A chiller's coolant tank has a screwed lid, and this gasket closes the joint against splashes of water-glycol and against damp room air, at -20 to 40 °C and without pressure, since the tank is vented. The tank's flat rim measures 266 x 214 mm outside with 7 mm corners and 240 x 188 mm inside with 30 mm corners. Ten M4 screws pass through it, at (±121, ±96), (±42.2, ±100.5) and (±126.5, 0) mm from the middle, each in a steel sleeve of 7 mm diameter that holds the lid 2 mm above the rim; 2,000 gaskets are needed a year.

The sleeves fix the gap at 2 mm, so the gasket's thickness sets its squeeze. At 3 mm it is pressed together by a third, which takes up small waves in a thin rim and lid without much screw force. Closed-cell EPDM foam suits this: it is soft, stands water-glycol and does not soak it up.

It is die-cut in one piece, so there is no joint to leak. The outline follows the rim. The opening is 238 x 186 mm, 1 mm a side smaller than the flat, so that the whole flat is covered.

Ten 7 mm holes fit round the sleeves. At the screws along the sides they leave 4 mm of foam towards the tank and 3 mm outside. The inner strip runs past every screw unbroken, so the screw holes lie outside the seal, and neither strip is too narrow to cut and handle.

CAD program (CadQuery, mm):

```python
"""Tank gasket."""

import cadquery as cq

SIDES = (-1, 1)
TANK_SIZE = (232, 180)
TANK_R = 26
RIM_SIZE = (266, 214)
GASKET = 3
SPACER_D = 7
RIM_X, RIM_Y = RIM_SIZE[0] / 2 - 6.5, RIM_SIZE[1] / 2 - 6.5
POSTS = [(a * 121, b * 96) for a in SIDES for b in SIDES]
RIM_BOLTS = [(a * RIM_X / 3, b * RIM_Y) for a in SIDES for b in SIDES] + [(a * RIM_X, 0) for a in SIDES]


rim = (
    cq.Workplane("XY")
    .box(*RIM_SIZE, GASKET, centered=(True, True, False))
    .edges("|Z")
    .fillet(7)
)

opening = (
    cq.Workplane("XY")
    .box(TANK_SIZE[0] + 6, TANK_SIZE[1] + 6, GASKET, centered=(True, True, False))
    .edges("|Z")
    .fillet(TANK_R + 3)
)

gasket = (
    rim.cut(opening)
    .faces(">Z")
    .workplane(origin=(0, 0, 0))
    .pushPoints(POSTS + RIM_BOLTS)
    .hole(SPACER_D)
)

result = gasket
```
